Our overhead crane's runways hang from the building's steel. Each hanger has four M16 threaded rods on a 200 x 140 mm rectangle. The steel beam is 100 mm wide and runs along the 200 mm side, between the rods. We need the piece that joins rods and beam above and below the steel, and rods and runway at the bottom. The runway's top is 66 mm wide and offers two M10 threads 56 mm apart, centred between the rods and in line with the 140 mm side. One hanger carries at most 2.6 kN. It hangs indoors. Three places per hanger and eight hangers per crane make 144 places a year; I'd like one piece to serve all three.

One flat plate can do all three jobs if it carries both hole patterns, so the two M10 holes simply stay empty at the steel. I laser-cut it from 10 mm S235, tumble it and paint it.

At the runway the load pulls at the middle of a 200 mm span. 2.6 kN x 200 / 4 = 130 N m, on 180 mm of width less two 11 mm holes, gives about 49 MPa.

The steel is the harder position, because of its nuts: the rods stand 20 mm outside the beam's edges, and tightening bends the plate over them. At 25 N m a rod pulls with about 25 / (0.2 x 0.016) = 7.8 kN, which makes 7.8 kN x 20 mm = 156 N m at the beam's edge. The rods stand near the corners, so the middle of the plate helps little: spread at 45 degrees from the 24 mm nut, the pull reaches 32 mm inward and 20 mm out to the plate's end. On those 52 mm it gives about 180 MPa. S235 yields at 235 MPa, so tighten these nuts to 25 N m and no more, with medium thread locker because that is little for M16. The four rods still clamp the steel with 31 kN, against a load of 2.6 kN; the 200 N m or so that is usual for M16 in class 8.8 would bend the plate for good.

The outline is 240 x 180 mm, which puts each rod's centre 20 mm from both edges and leaves 11 mm of steel beside the hole. Rod holes are 17.5 mm, so four long rods enter without being forced. Corners are rounded by 8 mm.

The model, in FreeCAD:

```python
"""Hanger plate."""

import FreeCAD as App
import Part
from FreeCAD import Vector

SLOT_PITCH = 56
HANGER_PLATE = (240, 180, 10)
HANGER_RODS = (200, 140)
CLEAR = {3: 3.4, 4: 4.5, 5: 5.5, 6: 6.6, 8: 9, 10: 11, 12: 13.5, 16: 17.5}
SIDES = (1, -1)


def grid(dx, dy, x=0, y=0):
    return [(x + i * dx / 2, y + j * dy / 2) for i in SIDES for j in SIDES]


def block(size, radius):
    """A plate or block with rounded corners, standing on the XY plane."""
    length, width, height = size
    box = Part.makeBox(length, width, height, Vector(-length / 2, -width / 2, 0))
    corners = [e for e in box.Edges if abs(e.CenterOfMass.z - height / 2) < 1e-6]
    return box.makeFillet(radius, corners)


def drill(part, points, z, d, depth):
    """The part with holes that go down from height z over points of the XY plane."""
    for x, y in points:
        part = part.cut(Part.makeCylinder(d / 2, depth, Vector(x, y, z - depth)))
    return part


def make_hanger_plate():
    t = HANGER_PLATE[2]
    part = block(HANGER_PLATE, 8)
    part = drill(part, grid(*HANGER_RODS), t, CLEAR[16], t)
    part = drill(part, [(0, s * SLOT_PITCH / 2) for s in SIDES], t, CLEAR[10], t)
    return part


result = make_hanger_plate()
Part.show(result)
```
